- Sits between an output bearing and the cup of a strain wave gear. It must clamp the bearing's inner ring to a hub, and hold the cup on centre.
- Datum: bearing's front face z = 0, its rear face z = 10.
- Inner ring: 30 mm bore, 42 mm outside. The outer ring, which stands still, begins at 43 mm.
- Hub: ends inside the bearing at z = 8.5, with eight M3 threads and four seats for 3 mm pins on a 24 mm circle, evenly spaced, each pin midway between two threads. The cup's boss has holes to match.
- Cup: boss face at z = 13, 32 mm across with a 16 mm bore. Outside the boss a thin wall begins at z = 13.3 and flexes as it runs.
- An 8 mm tube passes through and turns with it.
- Torque through the pins: up to 135 N m.
- Runs in grease. Six needed a year.

Each face of this disc has one task. In front, a 29.96 mm spigot centres it in the bearing and stops at z = 8.65. The 0.15 mm left to the hub means that the screws pull on the ring, whatever its width within tolerance. The flange is 41 mm across, so it bears on the inner ring and stays off the outer one.

Behind, only the 32 mm boss touches the cup. Outside it the disc steps back by 1 mm, which leaves 1.3 mm for the flexing wall. A 15.96 mm spigot, 2 mm long, centres the cup.

All this is turned in one clamping, the front spigot with a grooving tool from behind the flange before the disc is parted off, and so lies on one axis. Eight 3.4 mm holes pass the screws. The four pin holes are reamed through cup, disc and hub together, then eased to 3.01 in cup and disc only, so the pins stay tight in the hub, and the disc supports them where they cross it. 7075-T6 stands their pressure. The 8.5 mm bore clears the tube.

The part in FreeCAD (millimetres):

```python
"""Clamp disc 20. It clamps the bearing's inner ring to the hub, and centres the flexspline."""

import math
import FreeCAD as App
import Part
from FreeCAD import Vector

CLEAR = {2: 2.4, 2.5: 2.9, 3: 3.4, 4: 4.5, 5: 5.5, 6: 6.6, 8: 9}
PILOT, PILOT_PLAY = 1.5, 0.04  # depth of a centring recess; the play comes off the spigot
TUBE_D = 8
NIP = 0.15  # the output bearing stands proud of its seats, so that the screws clamp its rings at any width within its tolerance
DISC_T = 3
DOWEL_D = 3

# z runs from the bearing's front face toward the cup; the places along it follow from the catalogue sizes.
bearing = (30, 55, 10)
flange = 41
boss, boss_bore = 32, 16
boss_pcd, boss_holes = 24, 8
cup_z = bearing[2] + DISC_T


def polar(radius, angle):
    return radius * math.cos(math.radians(angle)), radius * math.sin(math.radians(angle))


def bolt_circle(d, count, start=0):
    return [polar(d / 2, start + k * 360 / count) for k in range(count)]


def bore(points, z, d, depth):
    return [Part.makeCylinder(d / 2, depth, Vector(x, y, z - depth)) for x, y in points]


def half_section(corners):
    """The face to revolve about z, from corners (diameter, z) or (diameter, z, chamfer)."""
    points = []
    for k, c in enumerate(corners):
        here = Vector(c[0] / 2, 0, c[1])
        if len(c) > 2:
            for n in (corners[k - 1], corners[(k + 1) % len(corners)]):
                side = Vector(n[0] / 2, 0, n[1]) - here
                side.normalize()
                points.append(here + side * c[2])
        else:
            points.append(here)
    return Part.Face(Part.makePolygon(points + [points[0]]))


def cup_holes():
    return bolt_circle(boss_pcd, boss_holes, 180 / boss_holes)


def cup_pins():
    """Between every second pair of screws; they carry up to 135 N m."""
    return bolt_circle(boss_pcd, boss_holes // 2)


d, _, width = bearing
disc = half_section([
    (TUBE_D + 0.5, width - PILOT + NIP),
    (d - PILOT_PLAY, width - PILOT + NIP, 0.3),
    (d - PILOT_PLAY, width),
    (flange, width),
    (flange, cup_z - 1),
    (boss, cup_z - 1),
    (boss, cup_z),
    (boss_bore - PILOT_PLAY, cup_z),
    (boss_bore - PILOT_PLAY, cup_z + 2, 0.3),
    (TUBE_D + 0.5, cup_z + 2),
]).revolve(Vector(0, 0, 0), Vector(0, 0, 1), 360)
disc = disc.cut(bore(cup_holes(), cup_z, CLEAR[3], DISC_T + PILOT))
disc = disc.cut(bore(cup_pins(), cup_z, DOWEL_D + 0.01, DISC_T + PILOT))

result = disc
Part.show(result)
```
